A quadcopter's arms each need a light that shows from below at dusk. You design the window that holds the lamp.

Take the seat inside the arm as z = 0, on the axis of a 5.2 mm round hole that opens downward. The seat is a ring 7.2 mm across. The arm's outer skin lies about 3 mm below it. The lamp is a standard 3 mm LED, pointing down: 5.16 mm long over all, with a flange 3.8 mm across and 1 mm thick at its upper end. It goes in from above and is glued, as is your piece in the arm. It runs at 10 mA, so heat is no concern. Grass, grit and hard floors touch the outside. We need 400,000 a year.

The piece must be clear and take scuffs and knocks on landing, so it is moulded in clear polycarbonate.

A flange, 6.6 mm across and 1.2 thick, rests on the seat and gives the glue its area. Being wider than the hole, it cannot be pushed out from inside. The body below is 5.1 mm across, a slip fit in the hole, and drops 4.1 mm, so its end stands about 1 mm out of the skin and can be seen from the side too. A 1.6 mm radius round that end makes it a dome without a sharp rim to catch.

The lamp's bore is 3.1 mm and stops 1 mm above the outer end. The LED's own flange lands on top of the cover's flange, which sets its depth and leaves about 0.1 mm at its tip. All shapes are round and open upward or downward, so a plain two-part mould can form them. But the body and the bore are each over 4 mm long, and with straight sides the piece would grip the core and its clear sides would scrape as it leaves the mould. So both have 0.6° of draft a side: the body narrows downward from 5.1 mm to 5.0 mm, and the bore widens upward from 3.1 mm to just under 3.2 mm, which still carries the LED's 3.8 mm flange.

The model, in CadQuery:

```python
"""Light cover."""

import math
import cadquery as cq

BOSS_DRAFT = 0.6
THIN_WALL = 1.0
SLIP = 0.1
LIGHT_COVER_D = 5.2
LIGHT_FLANGE_D = 6.6
LIGHT_DROP = 4.1
LED_D = 3


def pin(x, y, z0, z1, d, draft=BOSS_DRAFT):
    """A round post that is d across at z0 and narrows toward z1 (widens with a negative draft)."""
    high = abs(z1 - z0)
    end_r = d / 2 - high * math.tan(math.radians(draft))
    return cq.Workplane(
        obj=cq.Solid.makeCone(d / 2, end_r, high, cq.Vector(x, y, z0), cq.Vector(0, 0, z1 - z0))
    )


# origin under the flange; the whole piece
# the body narrows downward and the lamp's bore widens upward, so that both leave the mould freely
body = pin(0, 0, 0, -LIGHT_DROP, LIGHT_COVER_D - SLIP).faces("<Z").edges().fillet(1.6)
bore = (
    pin(0, 0, THIN_WALL - LIGHT_DROP, 2 * THIN_WALL, LED_D + SLIP, -BOSS_DRAFT)
    .faces("<Z").edges().fillet(1)
)
cover = (
    cq.Workplane("XY")
    .circle(LIGHT_FLANGE_D / 2)
    .extrude(THIN_WALL + 0.2)
    .union(body)
    .cut(bore)
)

result = cover
```
